One bar must move all eight pistons of our pipette together and keep them level. Zero is its top face at the middle of the piston row.

- Pushrod: shoulder on zero, in a knurled M3 insert 5.7 long, set hot in a 4 mm hole.
- Guide bush: 4.52 mm across, 20 long, centred 6.1 mm behind the row, top at zero.
- Pistons: 9 mm pitch, heads 5.8 × 1.3 mm, each with a rubber ring below that needs 0.85 mm. They must find their own centres.
- Two steel strips under the bar keep the pistons in, with 1.7 × 8 tapping screws 6.2 mm behind the row, at ±9 and ±27 mm.
- The tip stripper's 4.4 mm spring stands 6.1 mm in front of the middle. The stripper's fork, 6 mm wide, slides past the bar there, from 4.7 mm in front of the row outward.

Room: 80 × 19 mm inside the shells; underside at most 10.8 mm down. At the top of the stroke, shell bosses at ±15.7 mm come within 0.1 mm of zero.

Seal drag is 1.4 N in all, by estimate. Autoclave, 121 °C. 10,000 a year.

Level travel matters more than strength here, since the seals drag so little. The bar is moulded in PEI, which stays stiff and keeps its shape at 121 °C. The holes for insert and bush are moulded as pilots, then drilled and reamed, so the bush stands square.

It is a trough, 71.8 mm wide and 10.5 mm high, open at the top. Its 2 mm walls stiffen it without a thick block that would sink and warp. Bosses carry the insert, the bush and the four screws. The walls end 0.6 mm below the bosses' tops, because the shells' own bosses come within 0.1 mm of that level.

Eight pockets, 6.5 mm across and 2.15 mm deep, take the piston heads and rings from below. The heads have 0.35 mm a side, so each piston can settle in line with its seal. Above each head 1.5 mm of material pushes it down.

The bush hole is 4.5 mm, a 0.02 mm press. A rounded notch in the front wall clears the spring by about 0.5 mm.

The part in FreeCAD (millimetres):

```python
"""Crossbar. x runs down, and zero, the top face at the middle of the row, is at x = 148.1; y runs along the row, z to the front."""

import math
import FreeCAD as App
import Part
from FreeCAD import Vector

CHANNELS, PITCH = 8, 9  # pitch 9 of a 96-well plate
DRAFT = 0.7
SCREW_UP = 8.4
SELF_TAP_L = 8
PILOT_D = 1.45
NECK_END = 139.2
INSERT_D = 4
INSERT_HOLE = 6.7
CROSSBAR_TOP, CROSSBAR_H, CROSSBAR_W, CROSSBAR_Z = NECK_END + 0.5 + SCREW_UP, 10.5, 71.8, (-8.4, 4.3)
CROSSBAR_END = CROSSBAR_TOP + CROSSBAR_H
CROSSBAR_RIM = CROSSBAR_TOP + 0.6  # its walls end short of its bosses, and clear the shells' screw bosses at the top of the stroke
SHAFT_Z = 6.1
BUSH_HOLE = 4.5
PISTON_HEAD = (5.8, 1.3)
BUFFER_D = 6.5
BUFFER_L = 0.85
PISTON_TOP = CROSSBAR_END - BUFFER_L - PISTON_HEAD[1]
CLIP_SCREW_Z = -6.2
CLIPS, CLIP_SCREWS = (-2 * PITCH, 2 * PITCH), (-PITCH, PITCH)
X = Vector(1, 0, 0)


def cylinder_x(start, end, d, y=0, z=0):
    """A cylinder of diameter d along x."""
    return Part.makeCylinder(d / 2, end - start, Vector(start, y, z), X)


def cone_x(start, d1, end, d2, y=0, z=0):
    """A cone along x, of diameter d1 at its start and d2 at its end."""
    return Part.makeCone(d1 / 2, d2 / 2, end - start, Vector(start, y, z), X)


def rounded(station, u, v, r):
    """The rectangle of ranges u (y) and v (z) across x, with corners of radius r."""
    centres = [(u[1] - r, v[1] - r), (u[0] + r, v[1] - r), (u[0] + r, v[0] + r), (u[1] - r, v[0] + r)]
    arcs = []
    for i, (y, z) in enumerate(centres):
        angles = [math.radians(90 * i + a) for a in (0, 45, 90)]
        arcs.append([Vector(station, y + r * math.cos(a), z + r * math.sin(a)) for a in angles])
    edges = []
    for arc, following in zip(arcs, arcs[1:] + arcs[:1]):
        edges += [Part.Arc(*arc).toShape(), Part.makeLine(arc[2], following[0])]
    return Part.Wire(edges)


def slab(station, u, v, depth, taper, r):
    """Extrudes the rectangle of ranges u and v along x, with draft."""
    inset = abs(depth) * math.tan(math.radians(taper))
    near = rounded(station, u, v, r)
    far = rounded(station + depth, (u[0] + inset, u[1] - inset), (v[0] + inset, v[1] - inset), r - inset)
    return Part.makeLoft([near, far], True, True)


def both(size):
    return -size / 2, size / 2


screws, floor = [(c + y, CLIP_SCREW_Z) for c in CLIPS for y in CLIP_SCREWS], PISTON_TOP - 1.5

bar = slab(CROSSBAR_END, both(CROSSBAR_W), CROSSBAR_Z, CROSSBAR_RIM - CROSSBAR_END, DRAFT, 2.5)
bar = bar.cut(slab(floor, both(CROSSBAR_W - 4), (CROSSBAR_Z[0] + 2, CROSSBAR_Z[1] - 2), -CROSSBAR_H, -DRAFT, 1))

bosses = [
    cone_x(CROSSBAR_TOP, d - 0.2, CROSSBAR_END, d, y, z)
    for y, z, d in [(0, 0, 7.8), (0, -SHAFT_Z, 6.2)] + [(y, z, 3.9) for y, z in screws]
]
bar = bar.multiFuse(bosses).removeSplitter()

bar = bar.cut(cone_x(CROSSBAR_TOP, 5.6, CROSSBAR_END, 5.35, 0, SHAFT_Z))  # clears the stripper spring
insert_end = CROSSBAR_TOP + INSERT_HOLE
bar = bar.cut(cylinder_x(CROSSBAR_TOP, insert_end, INSERT_D))
bar = bar.cut(cone_x(insert_end, INSERT_D, insert_end + 0.3 * INSERT_D, 0))
bar = bar.cut(cylinder_x(CROSSBAR_TOP, CROSSBAR_END, BUSH_HOLE, 0, -SHAFT_Z))
for y, z in screws:
    bar = bar.cut(cone_x(CROSSBAR_END - SELF_TAP_L - 0.8, PILOT_D - 0.1, CROSSBAR_END, PILOT_D + 0.04, y, z))
for i in range(CHANNELS):
    bar = bar.cut(cylinder_x(PISTON_TOP, CROSSBAR_END, BUFFER_D, (i - (CHANNELS - 1) / 2) * PITCH))

result = bar.removeSplitter()
Part.show(result)
```
